Between a stirrer's gearbox and its top cover lies a floor that has to carry the motor. Take the output shaft as origin and the gearbox's rim, 64 × 120 mm and centred 27.5 mm forward, as height zero. The 325 g motor stands at height 14 on two 3.5 mm screws, 19.5 mm either side and 35.3 mm forward; its 13 mm nose reaches down to zero at 46.3 mm forward. Three 5 mm gear pins end at -0.5, at (-10.35, -60.1), (10.35, -60.1) and (0, -34.5), and need holding; their gears reach up to -6.5, -11 and -16. The shaft's upper bush, 12 mm across, sits from -2 to 6 and takes 140 N sideways. A 6 mm mains cord enters from the left, 15 mm back and 20.5 mm up, and must be gripped. Four 3.5 mm cover screws pass the corners, 26.5 mm either side, 27 mm back and 82 mm forward. Air inside is 80 °C, the motor 110 °C. Make 3,000 yearly.

One moulding in flame-retardant nylon with 30% glass closes the gearbox, holds the motor and insulates it from the shaft. It stays stiff at 80 °C.

It is a tray with a 2.5 mm floor and walls 15 mm high. A 2 mm lip underneath locates it in the gearbox, and a 2 mm upstand on top locates the cover.

Bosses hang down to 0.5 mm above each gear, so they hold the pins' upper ends and also keep the gears from climbing. Their sockets are 0.06 mm over the pins, so the deck drops on at assembly.

The bush's boss is closed on top, which keeps grease away from the motor and metal away from the leads. The motor's nose fits a 13.1 mm hole, which sets the first gear's centre distance, and two tall bosses take its screws.

On the left a rib between two screw posts supports the cord under its clamp bar. Everything draws straight up or down, with no slides.

The part in CadQuery (millimetres):

```python
"""Motor deck. The gear case's lid, which carries motor and cord clamp; z = 0 is its underside."""

from math import radians, sqrt, tan
import cadquery as cq

FLOOR_EDGE = 0.6
BOX_W, BOX_L, BOX_Y, BOX_R, WALL, DRAFT = 64, 120, -27.5, 3.5, 2.5, 0.8
CASE_H = 38
DECK_H = 15
COVER_IN = 0.8
COVER_WALL = 2.2
SCREW_IN, SCREW_BLOCK, PILOT, CLEAR, BOSS_D = 5.5, 9.3, 2.8, 3.9, 7.5  # for 3.5 tapping screws
LAP_IN, LAP_H = 2, 2  # the deck's upstand inside the cover
CORD_Y = 15
NECK_D = 11
GRIP_X = -17
GRIP_PITCH = 15
GRIP_GAP = 4.5
GRIP_PILOT = 2.3
PINION_TEETH = 15
WHEEL_TEETH = 54
MODULES = (0.5, 0.6, 0.8, 1)
WHEEL_Z = [(28.5, 31.5), (23.5, 27), (17, 22), (8.6, 15.6)]
POST_D = 5
POST_BOSS = 9
END_PLAY = 0.5
MOULDED_FIT = 0.09
BUSH_D = 12
BUSH_L = 8
MOTOR_Z = 52
MOTOR_NOSE = 13
MOTOR_HOLES = [(-19.5, 11), (19.5, 11)]
COVER_Z = CASE_H + DECK_H
CORD_Z = COVER_Z + NECK_D / 2
SLEEVE_X = COVER_IN - BOX_W / 2
CORNERS = [(i * (BOX_W / 2 - SCREW_IN), BOX_Y + j * (BOX_L / 2 - SCREW_IN)) for i in (-1, 1) for j in (-1, 1)]
GRIPS = [(GRIP_X, CORD_Y + i * GRIP_PITCH / 2) for i in (-1, 1)]
GRIP_Z = CORD_Z + GRIP_GAP / 2
SPANS = [m * (PINION_TEETH + WHEEL_TEETH) / 2 for m in MODULES]
IDLER_X = SPANS[1] / 2
IDLER_Y = -SPANS[3] - sqrt(SPANS[2] ** 2 - IDLER_X**2)
MOTOR_Y = IDLER_Y + sqrt(SPANS[0] ** 2 - IDLER_X**2)
AXES = [(0, MOTOR_Y), (-IDLER_X, IDLER_Y), (IDLER_X, IDLER_Y), (0, -SPANS[3]), (0, 0)]
TOP_BUSH_Z = CASE_H - 2


def box_plan(inset, notch=0, inside=3, outside=1.2):
    """The housing's outline, inset; notch takes a square out of each corner."""
    x, y = BOX_W / 2 - inset, BOX_L / 2 - inset
    if not notch:
        return cq.Sketch().rect(2 * x, 2 * y).vertices().fillet(BOX_R - inset)
    u, v = BOX_W / 2 - notch, BOX_L / 2 - notch
    points = [
        (x, -v), (x, v), (u, v), (u, y), (-u, y), (-u, v),
        (-x, v), (-x, -v), (-u, -v), (-u, -y), (u, -y), (u, -v), (x, -v),
    ]
    inner = cq.selectors.BoxSelector((-u - 0.1, -v - 0.1, -1), (u + 0.1, v + 0.1, 1))
    return (
        cq.Sketch()
        .polygon(points)
        .vertices(inner)
        .fillet(inside)
        .reset()
        .vertices(">X or <X or >Y or <Y")
        .fillet(outside)
    )


def prism(plan, z, height):
    """A plan at z, drawn out by height with straight walls."""
    return cq.Workplane("XY", origin=(0, BOX_Y, z)).placeSketch(plan).extrude(height)


def drafted(z, height, inset, notch=0, inside=3, outside=1.2):
    """The housing's outline at z, drawn out by height with walls that lean in."""
    lean = abs(height) * tan(radians(DRAFT))
    near = box_plan(inset, notch, inside, outside)
    far = box_plan(inset + lean, notch and notch + lean, inside + lean, outside - lean)
    return (
        cq.Workplane("XY", origin=(0, BOX_Y, z))
        .placeSketch(near, far.moved(cq.Location(cq.Vector(0, 0, height))))
        .loft(ruled=True)
    )


def post(at, d, height, z=0, angle=0.5):
    """A drafted boss, d across at its tip; it hangs down if the height is negative."""
    return cq.Workplane(
        obj=cq.Solid.makeCone(
            d / 2 + abs(height) * tan(radians(angle)),
            d / 2,
            abs(height),
            cq.Vector(at[0], at[1], z),
            cq.Vector(0, 0, 1 if height > 0 else -1),
        )
    )


def socket(at, d, depth, seat=5):
    """A blind hole, open below, from its floor at z = 0: a straight seat, then draft toward the mouth."""
    hole = cq.Workplane("XY", origin=(at[0], at[1], 0)).circle(d / 2).extrude(-seat)
    return hole.union(post(at, d + 0.1, depth - seat, z=-depth))


deck = drafted(0, DECK_H, 0)

# Inside and underside
lap = prism(box_plan(LAP_IN, SCREW_BLOCK + 2, 0.5, 0.3), DECK_H, LAP_H).cut(
    cq.Workplane("XY", origin=(SLEEVE_X, CORD_Y, DECK_H)).rect(4 * COVER_WALL, NECK_D + 0.4).extrude(LAP_H)
)
pocket = (
    drafted(DECK_H + LAP_H, WALL - DECK_H - LAP_H, COVER_IN + COVER_WALL, SCREW_BLOCK)
    .faces("<Z")
    .edges()
    .fillet(FLOOR_EDGE)
)
lip = prism(box_plan(WALL + 0.1, SCREW_BLOCK + 0.1, 3.1, 1.1), 0, -2).cut(
    prism(box_plan(WALL + 1.6, SCREW_BLOCK + 1.6, 4, 0.5), 0, -2)
)
deck = deck.union(lap).cut(pocket).union(lip)

for at in CORNERS:
    deck = deck.cut(post(at, CLEAR, DECK_H))

for at, (_, high) in zip(AXES[1:4], WHEEL_Z):
    deck = deck.union(post(at, POST_BOSS, high + END_PLAY - CASE_H))
    deck = deck.cut(socket(at, POST_D + 0.06, CASE_H - high))

deck = deck.union(post((0, 0), BUSH_D + 2 * WALL, TOP_BUSH_Z + BUSH_L + WALL - CASE_H, angle=1))
deck = deck.union(post((0, 0), BUSH_D + 2 * WALL, TOP_BUSH_Z - CASE_H, angle=1))
deck = deck.cut(
    cq.Workplane("XY", origin=(0, 0, TOP_BUSH_Z + BUSH_L - CASE_H))
    .circle((BUSH_D - MOULDED_FIT) / 2)
    .extrude(-CASE_H)
)

deck = deck.cut(cq.Workplane("XY", origin=(0, MOTOR_Y, 0)).circle(MOTOR_NOSE / 2 + 0.05).extrude(WALL))
for x, y in MOTOR_HOLES:
    at = (x, MOTOR_Y + y)
    deck = deck.union(post(at, BOSS_D, MOTOR_Z - CASE_H))
    deck = deck.cut(post(at, PILOT - 0.1, CASE_H + WALL - MOTOR_Z, z=MOTOR_Z - CASE_H))

deck = deck.union(
    cq.Workplane("XY", origin=(GRIP_X, CORD_Y, 0))
    .rect(2.2, GRIP_PITCH)
    .extrude(GRIP_Z - GRIP_GAP - CASE_H, taper=0.5)
)
for at in GRIPS:
    deck = deck.union(post(at, 6.2, GRIP_Z - CASE_H))
    deck = deck.cut(post(at, 2.8, GRIP_Z - CASE_H - 13))
    deck = deck.cut(post(at, GRIP_PILOT - 0.1, -11.5, z=GRIP_Z - CASE_H))

result = deck
```
